On our solar tracker's frame, a steel cross bar runs into a window in each upright. The window needs a cover, and the sliding carriage above needs something soft to land on. One part should do both.

Take the upright's inner face and the bar's centre line as datums. The bar is 40 x 15 mm with 3 mm corners, its 40 mm side lying along the upright. The window is 41 x 16 mm. The upright's inner face is flat for only 8 mm of those 16; on both sides of that its corners slope back at 45°, so the window's long edges lie 4 mm behind the face. The carriage slides down the upright by hand. Its lowest point over the bar is a cast boss, 11 mm wide, which comes down on the bar's narrow edge between 16 and 27 mm from the upright. Metal must not strike metal if somebody lets go.

The part is pushed onto the bar before the uprights are fitted, and must then stay against the upright without fasteners. It lives outdoors, in sun and rain, at -5 to 35 °C. Each tracker has two, so 4,000 a year.

Both jobs ask for rubber, and the sun asks for EPDM. The part is a moulded sleeve, 45.5 mm long, of which 39 mm stand out from the upright's inner face.

Its bore is 38.2 x 13.2 mm, 0.9 mm a side smaller than the bar. Pushed on, it stretches by about a twentieth and holds by its own grip, so it needs no clip or glue.

At the upright it ends in a collar of 44 x 19 mm. That is 1.5 mm more than the window on every side, so the opening is covered when seen along the bar. From the sides a flat end would not cover it: it would stop 4 mm short of the window's long edges, and rain could get in there. So the collar is carried back at 45° along both sloping corners, to 6.5 mm past the inner face at its own long edges: 5.5 mm for the slope and 1 mm for the stretch.

From 10 mm outward the sleeve has its full size of 47 x 26 mm. The carriage's boss lands there, between 16 and 27 mm, on a wall that is 4.4 mm thick before it is stretched. The full section runs on for 12 mm past the boss, so the blow is spread and the edge does not curl away.

CAD program (build123d, mm):

```python
"""Bar boot. Rubber sleeve that covers the bar's window in the upright, and the carriage's lower buffer."""

from build123d import *

BAR_WIDTH = 35
BAR_DEPTH = 15
BAR_R = 3
MID_WIDTH = 40
BOOT_LENGTH, BOOT_WIDTH, BOOT_DEPTH, BOOT_GRIP = 39, 47, 26, 0.9
BOOT_BACK = 6.5  # how far the collar's long edges reach past the upright's inner face
CUT = Mode.SUBTRACT
CENTRE = [(0, 0)]


def outline(*corners):
    """A polygon."""
    with BuildSketch() as s:
        Polygon(*corners, align=None)
    return s.sketch


def pads(width, height, at=CENTRE, r=0):
    with BuildSketch() as s:
        with Locations(*at):
            RectangleRounded(width, height, r) if r else Rectangle(width, height)
    return s.sketch


def pull(sketch, start, end, taper=0, mode=Mode.ADD, on=Plane.XY, nose=0):
    """Extrudes a sketch from start to end along the plane's normal; the taper is its draft toward the end, the nose a radius round that end."""
    solids = []
    for face in sketch.faces():
        with BuildPart() as feature:
            extrude(face, end - start, dir=(0, 0, 1))
            if taper:
                draft([wall for wall in feature.faces() if abs(wall.normal_at().Z) < 0.5], Plane.XY, taper if end > start else -taper)
            if nose:
                fillet(feature.faces().sort_by(Axis.Z)[-1 if end > start else 0].edges(), nose)
        solids.append(on.offset(start).location * feature.part)
    add(solids, mode=mode)


def bar_section(grow=0, at=CENTRE, width=BAR_WIDTH):
    return pads(width + 2 * grow, BAR_DEPTH + 2 * grow, at, max(BAR_R + grow, 0))


def mid_section(grow=0, at=CENTRE):
    return bar_section(grow, at, MID_WIDTH)


with BuildPart() as p:
    pull(pads(BOOT_WIDTH, BOOT_DEPTH, r=6), 10, BOOT_LENGTH)
    pull(pads(BOOT_WIDTH, BOOT_DEPTH, r=6), 10, 4, 33)
    pull(mid_section(2), -BOOT_BACK - 1, 8)
    flat, past = BAR_DEPTH / 2 + 2 - BOOT_BACK, BOOT_BACK + 2
    pull(outline((-flat, 0), (-flat - past, -past), (flat + past, -past), (flat, 0)), -BOOT_WIDTH, BOOT_WIDTH, mode=CUT, on=Plane.YZ)  # the collar's end follows the upright's sloping corners
    pull(mid_section(-BOOT_GRIP), -past, BOOT_LENGTH, mode=CUT)  # stretched by a twentieth

result = p.part
```
